Holds the two bearings of a short gear shaft in an aluminium robot wrist. Two per robot, 400 a year.

- Datum: the apex of the shaft's mitre gear; distances outward in mm.
- Bearings: 15 × 32 × 9 from 36 to 45, and 17 × 35 × 10 from 59 to 69.
- Housing: a 58 bore that ends at a flat floor at 62, in a pocket of 68 × 84 with corners of radius 29. Four M4 threads in that floor lie on a circle of 72, 25° to either side of the pocket's long axis. A 0.5 mm shim on the floor sets the gear mesh.
- The next rotating part begins at 71.
- The mitre gear is 54.6 across and is pressed on before the set goes into the housing.
- Thrust up to 850 N, in or out.
- Grease has to flow past the bearings along the shaft's direction.

The shaft, its bearings and the gear are to go in as one finished set, so both bearings sit in a sleeve that fits the 58 mm bore. The 54.6 mm gear then passes through that bore with them.

Between the bearing seats stands a shoulder of 30 mm bore, 14 mm long. One bearing bears on each side of it, so it takes the thrust in both directions without a circlip. Four 6 mm holes run lengthwise through the wall, outside the bearings, for the grease.

A 7.5 mm flange of 66 × 82 mm rests on the shim and ends at 70 mm. Its four M4 heads are sunk, since the next part turns 1 mm above.

C45 keeps the seats firm where aluminium would wear. The sleeve is turned, the flange's sides are milled, and the seats are ground.

CAD program (CadQuery, mm):

```python
"""Short cartridge."""

import math
import cadquery as cq

CLEARANCE = {4: 4.5}
COUNTERBORE = {4: 8}
LEAD = 0.5  # lead-in chamfer of seats, spigots and shaft ends
SLIP = 0.04  # a shaft is this much under its bore


def ring(circle, angles):
    return [(circle / 2 * math.cos(math.radians(a)), circle / 2 * math.sin(math.radians(a))) for a in angles]


CARTRIDGE, CARTRIDGE_DEPTH, CARTRIDGE_SHIM = 58, 8, 0.5
floor = 70
bearings = 36, floor - 11  # Where the 6002 and the 6003 begin.
shoulder = floor - CARTRIDGE_DEPTH + CARTRIDGE_SHIM

spigot = (
    cq.Workplane("XY", origin=(0, 0, bearings[0]))
    .circle((CARTRIDGE - SLIP / 2) / 2)
    .extrude(shoulder - bearings[0])
    .faces("<Z")
    .chamfer(LEAD)
)

flange = (
    cq.Workplane("XY", origin=(0, 0, shoulder))
    .rect(66, 82)
    .extrude(floor - shoulder)
    .edges("|Z")
    .fillet(28)
)

seats = (
    cq.Workplane("XZ")
    .polyline([
        (0, bearings[0]),
        (32 / 2 + LEAD, bearings[0]),
        (32 / 2, bearings[0] + LEAD),
        (32 / 2, bearings[0] + 9),
        (30 / 2, bearings[0] + 9),
        (30 / 2, bearings[1] - LEAD),
        (30 / 2 + LEAD, bearings[1]),
        (35 / 2, bearings[1]),
        (35 / 2, floor - LEAD),
        (35 / 2 + LEAD, floor),
        (0, floor),
    ])
    .close()
    .revolve(360, (0, 0), (0, 1))
)

piece = spigot.union(flange).cut(seats)

# cartridge screws
piece = (
    piece.copyWorkplane(cq.Workplane("XY", origin=(0, 0, floor)))
    .pushPoints(ring(72, (65, 115, 245, 295)))
    .cboreHole(CLEARANCE[4], COUNTERBORE[4], CARTRIDGE_DEPTH - 3.5)
)

# grease ways
piece = (
    piece.copyWorkplane(cq.Workplane("XY", origin=(0, 0, floor)))
    .pushPoints(ring(46.5, (45, 135, 225, 315)))
    .hole(6)
)

result = piece
```
